- Holds an encoder's magnet on the end of a motor shaft, true to the axis.
- Heights count from the sensor board's face towards the shaft.
- Magnet: 6 mm across, 2.5 mm thick, magnetised across its diameter. Its face belongs at 2.2 mm.
- Shaft: a 4.96 mm stub from 5.2 to 9.7 mm, ending at a 6 mm shoulder.
- The part turns inside an 11 mm hole in a fixed plastic piece.
- 3000 rpm both ways; no load but its own inertia.
- The magnet's field must reach the sensor undisturbed.
- 2,500 a year.

Steel round the magnet would short its field, so the hub is brass, which also turns quickly from bar.

It is 7.5 mm long: pushed against the shaft's shoulder, it puts the magnet's face at 2.2 mm with no setting. The magnet's pocket is 6.04 mm wide and 2.5 mm deep, and the shaft's bore 5 mm. Both leave 0.02 mm a side for glue, which is enough for a part that carries no torque.

The two bores are cut in one chucking. Any offset between them would show as an angle error once a turn.

Outside it is 9 mm, which leaves about 1.5 mm of wall round the magnet and 1 mm of air in the fixed hole. Lead-ins of 0.3 mm at both bores help magnet and shaft to enter.

The model, in CadQuery:

```python
"""Magnet hub. z = 0 is its magnet end, 2.2 mm from the sensor board's face; z runs towards the shaft."""

import cadquery as cq

LEAD_IN = 0.3
GLUE_PLAY = 0.04
SENSOR_MAGNET = (6, 2.5)
MAGNET_HUB_D = 9
MAGNET_HUB_L = 7.5
STUB_D = 5


pocket, depth = SENSOR_MAGNET[0] + GLUE_PLAY, SENSOR_MAGNET[1]
hub = (
    cq.Workplane("XY")
    .circle(MAGNET_HUB_D / 2)
    .extrude(MAGNET_HUB_L)
    .faces("<Z")
    .edges()
    .chamfer(LEAD_IN)
    .cut(cq.Workplane("XY").circle(pocket / 2).extrude(depth))
    .cut(cq.Workplane("XY").circle(STUB_D / 2).extrude(MAGNET_HUB_L))
)
# The mouths of the magnet's pocket and of the stub's bore
hub = (
    hub.edges(cq.selectors.BoxSelector((-pocket / 2 - 0.1, -pocket / 2 - 0.1, -0.1), (pocket / 2 + 0.1, pocket / 2 + 0.1, 0.1), boundingbox=True))
    .chamfer(LEAD_IN)
    .edges(cq.selectors.BoxSelector((-STUB_D / 2 - 0.1, -STUB_D / 2 - 0.1, MAGNET_HUB_L - 0.1), (STUB_D / 2 + 0.1, STUB_D / 2 + 0.1, MAGNET_HUB_L + 0.1), boundingbox=True))
    .chamfer(LEAD_IN)
)

result = hub
```
